- Lower half of the case of a sensor that tells dark floor from bright, at the front corner of a toy robot.
- Datum: centre of the seam; z runs down. The floor is at 17.3 mm, and the case must stay at least 10 mm above it.
- Upper half: 30 mm square, corner radius 4 mm. Its rim has an outer skirt 1.15 mm thick, with a step 1.3 mm deep inside it.
- Four 2.2 mm thread-forming screws come from above at (±10.4, ±10.4) and reach z = 4.5.
- Board: 13.8 x 25.2 mm, long side along y, lower face at z = 0.4. Lamp and light receiver look down at (±3, 0). A trimmer at (0, 5.6) is set with a screwdriver from below.
- Three lead cores of 0.85 mm leave at +y through a notch 1.95 mm deep in the upper half; they must be held.
- The lamp must not shine straight into the receiver.
- Knocks of up to 7 N from the side. 40,000 a year.

Light decides the inside. Each element gets its own 4.2 mm window, and a wall about 1.4 mm thick stands between them, ending 0.2 mm short of the board, so the receiver sees mostly the floor. A 3.5 mm hole opens the trimmer. The windows are plain holes, so dust can enter; I accept that for the price.

The shell is ABS, 6 mm deep with 2.2 mm walls and a 2 mm floor, and stays 11.3 mm above the ground. A tongue 0.95 mm thick and 1.2 mm high fits inside the upper skirt with 0.1 mm of room. In the notch it leaves 0.75 mm for the 0.85 mm cores, so closing the case clamps the lead.

Four posts hold the board at 0.4 mm. Four bosses have 1.8 mm pilot holes, 5 mm deep, so the screws never reach the bottom. The mould parts at the rim. A label panel on one side stands 0.15 mm proud, because a sunk one would need a slide.

The part in build123d (millimetres):

```python
"""Sensor bottom."""

import math
from build123d import *

DRAFT, PILOT_DRAFT = 1, 0.6
WALL, FLOOR = 2.2, 2.0
TONGUE = 0.95
LAP = 1.2
SHORT_SCREW = 6.5
PILOT = 1.8
BOSS_D = 4.6
BOARD_T = 1.6
SENSOR_W, SENSOR_R, SENSOR_H, SENSOR_SCREW_AT, SENSOR_SEAT = 30, 4, 6, 10.4, 2
SENSOR_PANEL_W, SENSOR_PANEL_H, SENSOR_PANEL_PROUD = 18.6, 4.3, 0.15
SENSOR_BOARD_Z = 1.2
SENSOR_POST_X, SENSOR_POST_Y, SENSOR_POST_D = 5.6, 12.2, 2.4
SENSOR_EYE_X, SENSOR_EYE_Y, SENSOR_WINDOW, TRIMMER_Y, TRIMMER_HOLE = 3, 0, 4.2, 5.6, 3.5
BAFFLE_T = 1.2
BAFFLE_L = 5
NEAR, FAR = SIDES = (-1, 1)
TAPER = math.tan(math.radians(DRAFT))


def slab(length, width, corner, z0, z1, inset=0, centre=(0, 0), edge=0):
    """A rounded box that has its full size at z0 and is drafted up to z1."""
    with BuildPart() as part:
        with BuildSketch(Plane.XY.offset(z0)):
            with Locations(centre):
                RectangleRounded(length - 2 * inset, width - 2 * inset, max(corner - inset, 0.6))
        extrude(amount=z1 - z0, taper=DRAFT)
        if edge:
            fillet(part.edges().group_by(Axis.Z)[-1], edge)
    return part.part


def post(diameter, root, tip):
    """A drafted boss on the z axis, of that diameter at its tip."""
    with BuildPart() as part:
        with BuildSketch(Plane.XZ):
            Polygon((0, root), (diameter / 2 + abs(tip - root) * TAPER, root), (diameter / 2, tip), (0, tip), align=None)
        revolve(axis=Axis.Z)
    return part.part


def pilot(mouth, floor):
    """The drafted hole in which a screw cuts its thread."""
    with BuildPart() as part:
        with BuildSketch(Plane.XZ):
            Polygon((0, mouth), (PILOT / 2, mouth), (PILOT / 2 - abs(floor - mouth) * math.tan(math.radians(PILOT_DRAFT)), floor), (0, floor), align=None)
        revolve(axis=Axis.Z)
    return part.part


def seam(outline, outer, inner):
    """The band between two insets of a case's outline."""
    with BuildSketch() as band:
        add(outline(outer))
        add(outline(inner), mode=Mode.SUBTRACT)
    return band.sketch


def rounded(length, width, corner, centre=(0, 0)):
    def outline(inset):
        with BuildSketch() as plan:
            with Locations(centre):
                RectangleRounded(length - 2 * inset, width - 2 * inset, max(corner - inset, 0.6))
        return plan.sketch
    return outline


sensor_outline = rounded(SENSOR_W, SENSOR_W, SENSOR_R)
SENSOR_SCREWS = [(s * SENSOR_SCREW_AT, t * SENSOR_SCREW_AT) for s in SIDES for t in SIDES]


def sensor_skin(height, inset=0, edge=0):
    return slab(SENSOR_W, SENSOR_W, SENSOR_R, 0, height, inset, edge=edge)


def sensor_half(board_face):
    with BuildPart() as part:
        add(sensor_skin(SENSOR_H, edge=0.8))
        add(sensor_skin(SENSOR_H - FLOOR, WALL), mode=Mode.SUBTRACT)
        with GridLocations(2 * SENSOR_POST_X, 2 * SENSOR_POST_Y, 2, 2):
            add(post(SENSOR_POST_D, SENSOR_H - 1, board_face))
        add(slab(SENSOR_PANEL_W, WALL, 0.6, 0, SENSOR_PANEL_H, centre=(0, (WALL - SENSOR_W) / 2 - SENSOR_PANEL_PROUD)))  # label panel, raised so that the mould needs no slide
    return part.part


with BuildPart() as part:
    add(sensor_half(BOARD_T - SENSOR_BOARD_Z))
    with Locations(*SENSOR_SCREWS):
        add(post(BOSS_D + 0.6, SENSOR_H - 1, 0))
        add(pilot(0, SHORT_SCREW - SENSOR_SEAT + 0.55), mode=Mode.SUBTRACT)
    extrude(seam(sensor_outline, WALL - TONGUE, WALL), -LAP)
    with Locations(*[(s * SENSOR_EYE_X, SENSOR_EYE_Y) for s in SIDES]):
        Hole(SENSOR_WINDOW / 2)
    add(Pos(0, SENSOR_EYE_Y, SENSOR_H - 1) * Rot(180, 0, 0) * slab(BAFFLE_T + 0.2, BAFFLE_L, 0.6, 0, SENSOR_H - 1.6))  # shades the eye from the lamp
    with Locations((0, TRIMMER_Y)):
        Hole(TRIMMER_HOLE / 2)

result = part.part
```
